Bottom plate of a mobile robot's welded base frame. Datum: its centre, x across, y along; sizes in mm.
- Welded on top: 2 mm walls forming a cross, outer faces at x ±98 (to y ±371) and y ±105 (to x ±260); twelve 16 mm square posts at (±252, ±95), (±88, ±130), (±88, ±350).
- End walls close the cross from y ±371 outward.
- A 13 kg battery, 420 x 168, stands in the middle, held from below by M6 at (±170, ±60).
- Two switchgear trays close from below, M4 at (±88, ±160/240/320). Their units fill |x| up to 74, |y| from 94 to 342, and must pass.
- Fuse holders: M4 at x −224 and −248, y ±7 and ±47.
- M8 cap screws above, at (±235, ±62) and (±235, ±92), are set from below.
- Tyres sweep a radius of 128 about (±235, ±260).
- Dry warehouse; 50 a year.

The plate has to weld to thin walls, carry a battery and still let the switchgear out downward. I take 4 mm S235. It welds readily, and it holds an M4 thread one diameter deep, so the trays and fuses need no nuts.

The laser cuts the cross 5 mm wider than the walls along their outer faces, which leaves a ledge for the fillet weld. It still clears the turning tyres by 4 mm. The tray openings are 152 x 258 mm, just over the units that pass through. Their edges at x ±76 stay 4 mm inside the posts and leave a 27 mm strip for the tray screws.

Two windows of 138 x 120 lighten the middle, and the battery closes them. A 24 mm rib stays between them. The holes under the M8 screws are 14 mm, so that the 13 mm heads pass as well as the key. The M4 holes, drawn 4 mm wide, are drilled 3.3 in a jig and tapped.

The part in build123d (millimetres):

```python
"""Floor."""

import math
from build123d import *

LEFT, RIGHT = 1, -1
SIDES = {LEFT: "left", RIGHT: "right"}
CLEARANCE = {2: 2.4, 2.5: 2.9, 3: 3.4, 4: 4.5, 5: 5.5, 6: 6.6, 8: 9, 10: 11}  # ISO 273
CAP_HEAD = {2: 3.8, 2.5: 4.5, 3: 5.5, 4: 7, 5: 8.5, 6: 10, 8: 13, 10: 16}  # ISO 4762
TRACK = 470
WHEELBASE = 520
FLOOR_T = 4
SPINE_X = 98
SPINE_Y = 371
BAY_X = 260
BAY_Y = 105
BATTERY_SCREW = (170, 60)
TOWER_SCREWS = ((0, 168), (0, 198))
TRAY_X, TRAY_Y, TRAY_SCREWS = 76, (88, 346), ((88, 160), (88, 240), (88, 320))  # the floor's openings
FLOOR_WINDOW = (12, 150, 60)  # two lighten the floor under the battery, which closes them
DRIVER_Y, CONTACTOR_X, FUSE_X, FUSE_Y, FUSE = {"front": -270, "rear": 290}, 32, (-224, -248), 27, (22, 28, 30)
STEER_FUSE, STEER_FUSE_X = (18, 28, 30), 65
UNITS = {"Wheel driver": ((110, 80, 40), [(end, 0, y) for end, y in DRIVER_Y.items()]), "Converter": ((110, 56, 40), [("front", 0, -160)]),
         "Contactor": ((40, 40, 60), [("rear", -CONTACTOR_X, 192), ("rear", CONTACTOR_X, 192)]), "Precharger": ((48, 36, 30), [("rear", CONTACTOR_X, 124)]),
         "Main fuse": (FUSE, [("floor", FUSE_X[0], FUSE_Y)]), "Column fuse": (FUSE, [("floor", FUSE_X[0], -FUSE_Y)]),
         "Branch fuse": (FUSE, [("floor", FUSE_X[1], FUSE_Y), ("floor", FUSE_X[1], -FUSE_Y)]),
         "Steering fuse": (STEER_FUSE, [(end, side * STEER_FUSE_X, y) for end, y in DRIVER_Y.items() for side in SIDES]),
         "Motion computer": ((56, 120, 56), [("deck", 180, 0)]), "Inertial unit": ((30, 24, 16), [("deck", 236, 0)]),
         "Safety relay": ((40, 70, 80), [("deck", -236, 0)]), "Stop receiver": ((48, 30, 30), [("deck", -180, -48)])}
ADD = Mode.ADD
CUT = Mode.SUBTRACT
X, Y, Z = Vector(1, 0, 0), Vector(0, 1, 0), Vector(0, 0, 1)


def four(*points):
    return [(s * u, t * v) for u, v in points for s in (1, -1) for t in (1, -1)]


def mirrored(*half):
    """The corners of an outline that is symmetric about its upright axis."""
    return [*half, *((-c[0], *c[1:]) for c in half[::-1] if c[0])]


def disc(d, *centres):
    with BuildSketch() as s:
        with Locations(*(centres or [(0, 0)])):
            Circle(d / 2)
    return s.sketch


def poly(*corners):
    """An outline through corners (u, v) or (u, v, radius)."""
    area = sum(a[0] * b[1] - a[1] * b[0] for a, b in zip(corners, corners[1:] + corners[:1]))
    with BuildSketch() as s:
        Polygon(*[c[:2] for c in corners[::1 if area > 0 else -1]], align=None)
        for u, v, radius in (c for c in corners if c[2:] and c[2]):
            fillet(s.vertices().sort_by_distance((u, v, 0))[0], radius)
    return s.sketch


def rect(u0, u1, v0, v1, radius=0):
    return poly((u0, v0, radius), (u1, v0, radius), (u1, v1, radius), (u0, v1, radius))


def pad(along, a, b, *outlines, mode=ADD):
    """Extrudes outlines from a to b along "x" (drawn in y, z), "y" (in x, z), "z", or the z of a location."""
    if isinstance(along, str):
        plane, way = {"x": (Plane.YZ.offset(min(a, b)), X), "y": (Plane.XZ.offset(-min(a, b)), Y), "z": (Plane.XY.offset(min(a, b)), Z)}[along]
    else:
        plane, way = Plane(along).offset(min(a, b)), Plane(along).z_dir
    with BuildSketch(plane) as s:
        for outline in outlines:
            add(outline)
    extrude(s.sketch, amount=abs(b - a), dir=way, mode=mode)


def pocket(along, a, b, *outlines):
    pad(along, a, b, *outlines, mode=CUT)


def drill(along, a, b, d, *centres):
    pocket(along, a, b, disc(d, *centres))


def screw_holes(along, head, far, d, centres, sink=0):
    drill(along, head, far, CLEARANCE[d], *centres)
    if sink:
        drill(along, head, head + math.copysign(sink, far - head), CAP_HEAD[d] + 0.6, *centres)


def cross(spine_x, spine_y, bay_x, bay_y):
    return poly(*mirrored((spine_x, -spine_y, 2), (spine_x, -bay_y, 3), (bay_x, -bay_y, 2), (bay_x, bay_y, 2), (spine_x, bay_y, 3), (spine_x, spine_y, 2)))


def ears(size, x=0, y=0):
    return [(x + u, y + way * (size[1] / 2 + 6)) for way in (1, -1) for u in ((size[0] / 2 - 10, 10 - size[0] / 2) if size[0] > 50 else (0,))]


def units_on(seat):
    return [(name, size, x, y) for name, (size, spots) in UNITS.items() for where, x, y in spots if where == seat]


def unit_screws(seat):
    return [hole for _, size, x, y in units_on(seat) for hole in ears(size, x, y)]


def tower_screws():
    return four(*((TRACK / 2, WHEELBASE / 2 - y) for _, y in TOWER_SCREWS))


with BuildPart() as p:
    pad("z", 0, FLOOR_T, cross(SPINE_X + 5, SPINE_Y, BAY_X, BAY_Y + 5))
    screw_holes("z", 0, FLOOR_T, 6, four(BATTERY_SCREW))
    pocket("z", 0, FLOOR_T, *(rect(-TRAY_X, TRAY_X, way * TRAY_Y[0], way * TRAY_Y[1], 10) for way in (1, -1)))
    pocket("z", 0, FLOOR_T, *(rect(way * FLOOR_WINDOW[0], way * FLOOR_WINDOW[1], -FLOOR_WINDOW[2], FLOOR_WINDOW[2], 15) for way in (1, -1)))
    drill("z", 0, FLOOR_T, 4, *unit_screws("floor"), *four(*TRAY_SCREWS))
    drill("z", 0, FLOOR_T, 14, *tower_screws())  # for the driver

result = p.part
```
